The metal piston of an air cylinder must not touch its hard-anodised tube when the rod is pushed sideways. This ring keeps them apart.
- Tube bore: 63 mm, greased for life, up to 300 mm/s.
- Piston rim: 62.2 mm. Groove: 59.7 mm diameter at its floor, 8.3 mm wide.
- The piston is one piece, so the ring has to pass over the rim.
- Air temperature 5 to 60 °C; the ring must not jam when warm.
- 12,000 a year.

Acetal slides well on anodised aluminium with little grease and is springy enough to be opened over the rim. The ring is therefore split, with a 2 mm gap. Warming by 40 °C lengthens its 192 mm circumference by about 0.8 mm, so the gap stays open.

At 1.5 mm thick it measures 62.7 mm when it lies on the groove's floor. It then stands 0.25 mm proud of the rim and has 0.15 mm to the bore. The 8 mm width leaves 0.3 mm of side play. It is moulded with the gate on an edge, which keeps the running face clean.

The part in CadQuery (millimetres):

```python
"""Wear ring."""

import cadquery as cq

BORE = 63
WEAR_GROOVE_D = 59.7
WEAR_T, WEAR_W, WEAR_GAP = 1.5, 8, 2

gap = cq.Workplane("XY").center(-BORE / 2, 0).rect(BORE, WEAR_GAP).extrude(WEAR_W)

band = (
    cq.Workplane("XY")
    .circle(WEAR_GROOVE_D / 2 + WEAR_T)
    .circle(WEAR_GROOVE_D / 2)
    .extrude(WEAR_W)
    .cut(gap)
)

result = band
```
